Fixed in a robot joint's housing, this internal gear takes 85 Nm of peak reaction from three planet pinions in grease, both ways round. Measured forward from the rear face of the housing's web, the web has a 67 mm bore 3.9 mm long and, on a 74.4 mm circle, four 3 mm dowels standing 2.1 mm rearward at 0°, 90° and so on, with four M2.5 threads midway between them; the pinions have 21 teeth, module 0.6, 20°, shift +0.3 and 14.02 mm tips, run 24.3 mm off the axis and end at 5.4 mm. Larger planet wheels sweep past at −2.6 mm, a turning collar of 66.4 mm bore begins at 4.3 mm with its floor at 6 mm, and 1,200 gears are needed a year.

The centre distance sets the tooth count: 2 × 24.3/0.6 + 21 = 102. Each mesh carries 85/0.0306/3 = 926 N at peak.

42CrMo4 tube is bought at 32 HRC, turned and milled, and the teeth are broached last, so no quench can distort the thin ring. Root corners are rounded to 0.2 mm.

The gear is 7.6 mm wide, from −2.1 to 5.5 mm. That stays 0.5 mm off the planet wheels and covers the pinions' front ends. A 66.97 mm pilot centres it in the web. The nose narrows to 65.8 mm to run 0.3 mm inside the collar, leaving 1.4 mm behind the roots.

Eight ears, 2.1 mm thick, alternate between dowels and countersunk screws. Retaining compound fills the 0.03 mm play of the pilot and the dowel holes, so that the dowels share the load and the gear doesn't rock when the torque reverses. Sharing evenly, each dowel takes 85/0.0372/4 = 571 N.

CAD program (CadQuery, mm):

```python
"""Ring gear. z runs forward along the axis, and the rear face of the housing's web is at z = 35.9."""

import math
import cadquery as cq

LEAD = 0.3  # lead-in chamfer of bores, spigots and holes
SEAM = 0.15  # chamfer at a seam
SLIP = 0.03  # clearance of a spigot, off the shaft
PIN_SLIP = 0.03
CLEARANCE = {2: 2.3, 2.5: 2.8, 3: 3.3, 4: 4.2}
SUNK_HEAD = 2.24  # head of ISO 10642, in thread diameters
FRONT_SCREW_ANGLES = [45 * k for k in range(8)]
WEB_REAR = 35.9
WEB_FRONT = 39.8
DOWEL = (3, 6)
MODULE, PRESSURE_ANGLE, THINNING = 0.6, 20, 0.04
RING_TEETH = 102
PINION_SHIFT = 0.3  # thickens the pinion's roots and its rim; the ring is shifted out as much
RING_BORE, RING_D, RING_NOSE_D, RING_REAR, RING_FRONT = 60.4, 67, 65.8, 33.8, 41.4
RING_ROOT_ROUND = 0.2
EAR_WIDTH, EAR_CIRCLE, EAR_ROUND = 7.2, 74.4, 3.4
EAR_DOWEL_ANGLES = FRONT_SCREW_ANGLES[::2]
EAR_SCREW_ANGLES = FRONT_SCREW_ANGLES[1::2]
EAR_THREAD = 2.5
GEAR_OUTSIDE = [
    (RING_D - SLIP, WEB_REAR),
    (RING_D - SLIP, WEB_FRONT - LEAD),
    (RING_D - SLIP - 2 * LEAD, WEB_FRONT),
    (RING_NOSE_D, WEB_FRONT),
    (RING_NOSE_D, RING_FRONT - LEAD),
    (RING_NOSE_D - 2 * LEAD, RING_FRONT),
]


def polar(radius, angle):
    return radius * math.cos(math.radians(angle)), radius * math.sin(math.radians(angle))


def on_circle(diameter, angles):
    return [polar(diameter / 2, a) for a in angles]


def turned(outside):
    """A solid turned piece with this contour of (diameter, z)."""
    corners = [(0, outside[0][1])] + outside + [(0, outside[-1][1])]
    return (
        cq.Workplane("XZ")
        .polyline([(d / 2, z) for d, z in corners])
        .close()
        .revolve(360, (0, 0, 0), (0, 1, 0))
    )


def ear_flange():
    """The ring gear's flange: eight ears."""
    rear = cq.Workplane("XY", origin=(0, 0, RING_REAR))
    thickness = WEB_REAR - RING_REAR
    disc_radius = RING_D / 2 + LEAD
    width = EAR_WIDTH - 2 * SEAM
    ears = rear.circle(disc_radius).extrude(thickness)
    for angle in FRONT_SCREW_ANGLES[:4]:
        ears = ears.union(rear.slot2D(EAR_CIRCLE + width, width, angle).extrude(thickness))
    return (
        ears.edges("|Z")
        .filter(lambda e: abs(math.hypot(e.Center().x, e.Center().y) - disc_radius) < 0.01)
        .fillet(EAR_ROUND)
    )


def broach_tooth(teeth, shift, thinning, addendum, tip_round):
    """One of the broach's involute teeth, on +x; its rounded tip cuts the ring's root."""
    alpha, pitch = math.radians(PRESSURE_ANGLE), MODULE * teeth / 2
    base, root, tip = pitch * math.cos(alpha), pitch + MODULE * (shift - 1.25), pitch + MODULE * (shift + addendum)
    foot = max(base, root + 0.25 * MODULE)
    thickness = MODULE * (math.pi / 2 + 2 * shift * math.tan(alpha)) - thinning

    def involute(angle):
        return math.tan(angle) - angle

    def half(r):
        return math.degrees(thickness / 2 / pitch + involute(alpha) - involute(math.acos(base / r)))

    flank = [(r, half(r)) for r in (foot, 0.6 * foot + 0.4 * tip, tip)]
    rising, falling = [polar(r, -a) for r, a in flank], [polar(r, a) for r, a in flank[::-1]]
    outline = (
        cq.Workplane("XY", origin=(0, 0, RING_REAR))
        .moveTo(*rising[0])
        .threePointArc(rising[1], rising[2])
        .threePointArc((tip, 0), falling[0])
        .threePointArc(falling[1], falling[2])
        .close()
        .val()
    )
    face = cq.Face.makeFromWires(outline)
    face = face.fillet2D(tip_round, cq.Workplane(obj=face).vertices(">X").vals())
    return cq.Solid.extrudeLinear(face, cq.Vector(0, 0, RING_FRONT - RING_REAR))


ring = turned(GEAR_OUTSIDE).union(ear_flange())
ring = ring.cut(
    turned([
        (RING_BORE + 2 * LEAD, RING_REAR),
        (RING_BORE, RING_REAR + LEAD),
        (RING_BORE, RING_FRONT - LEAD),
        (RING_BORE + 2 * LEAD, RING_FRONT),
    ])
)

tooth = broach_tooth(RING_TEETH, PINION_SHIFT, -THINNING, addendum=1.25, tip_round=RING_ROOT_ROUND)
broach = cq.Compound.makeCompound(
    [tooth.rotate(cq.Vector(0, 0, 0), cq.Vector(0, 0, 1), k * 360 / RING_TEETH) for k in range(RING_TEETH)]
)
ring = ring.cut(broach)

ring = (
    ring.faces("<Z")
    .workplane(origin=(0, 0, RING_REAR))
    .pushPoints(on_circle(EAR_CIRCLE, EAR_SCREW_ANGLES))
    .cskHole(CLEARANCE[EAR_THREAD], SUNK_HEAD * EAR_THREAD, 90)
)
ring = (
    ring.faces("<Z")
    .workplane(origin=(0, 0, RING_REAR))
    .pushPoints(on_circle(EAR_CIRCLE, EAR_DOWEL_ANGLES))
    .cskHole(DOWEL[0] + PIN_SLIP, DOWEL[0] + PIN_SLIP + 2 * LEAD, 90)
)

result = ring
```
